At the mount end of a microscope objective, a last opening lets the image beam out and holds back stray light.

- Datum: the rear end of the mount. Nothing may stick out behind it.
- The mount has an M20 x 0.5 internal thread, usable to a depth of 3.7 mm. At 5.2 mm a flat step narrows the hole to 18 mm.
- In front is a tube with a 14 mm bore, whose end can come as near as 5.6 mm.
- The beam leaves a lens 17 mm in front of the datum. It is 8.4 mm wide and parallel, and leans up to 3.4 degrees either way for the edge of the field, where it also starts 0.6 mm off the axis.
- The piece is fitted from behind, after all else has been set, and must be removable for service.
- It carries no load beyond its own tightening.
- Yearly need: 3,000.

The leaning beams start up to 0.6 mm off the axis and drift outward by another 17 x 0.06 = 1.0 mm, so the light needs about 11.6 mm. The opening is 11.5 mm, which trims only the outermost rays at the field's edge.

Only the last 1 mm is at that size. In front of it the hole flares to 14 mm, the bore of the tube ahead, so there is no long bright wall beside the beam. The whole piece is blackened.

It is turned from brass with an M20 x 0.5 thread and is 5 mm long. Screwed home against the step at 5.2 mm, it sits 0.2 mm inside the mount, and stays clear of the tube in front. Chamfers of 0.4 mm start the thread.

Two slots, 1.5 mm wide and 1 mm deep, are milled into the rear face from the rim inward, so a spanner reaches them from behind. They stop short of the opening and leave its edge whole.

The model, in build123d:

```python
"""Rear stop. Height 0 is its rear face, 0.2 mm in front of the mount's rear end; heights count forward."""

from build123d import *

LEAD_IN = 0.4
STOP_D = 20
STOP_L = 5
STOP_APERTURE, STOP_LAND, STOP_FLARE_D = 11.5, 1, 14
SLOT_W, SLOT_DEPTH, STOP_SLOT_R = 1.5, 1, 7.5  # spanner slots


def section(*corners):
    """The half section of a turned piece, from corners given as (diameter, height)."""
    with BuildSketch(Plane.XZ) as sketch:
        with BuildLine():
            Polyline(*[(d / 2, z) for d, z in corners], close=True)
        make_face()
    return sketch.sketch


def rim(part, d, z):
    """The round edge of diameter d at height z."""
    return [e for e in part.edges().filter_by(GeomType.CIRCLE) if abs(2 * e.radius - d) < 1e-4 and abs(e.arc_center.Z - z) < 1e-4]


with BuildPart() as stop:
    revolve(section((STOP_APERTURE, 0), (STOP_D, 0), (STOP_D, STOP_L), (STOP_FLARE_D, STOP_L), (STOP_APERTURE, STOP_LAND)))
    chamfer(rim(stop, STOP_D, 0) + rim(stop, STOP_D, STOP_L), LEAD_IN)
    with BuildSketch():
        with PolarLocations(STOP_D / 2, 2):
            SlotCenterToCenter(STOP_D - 2 * STOP_SLOT_R, SLOT_W)
    extrude(amount=SLOT_DEPTH, mode=Mode.SUBTRACT)

result = stop.part
```
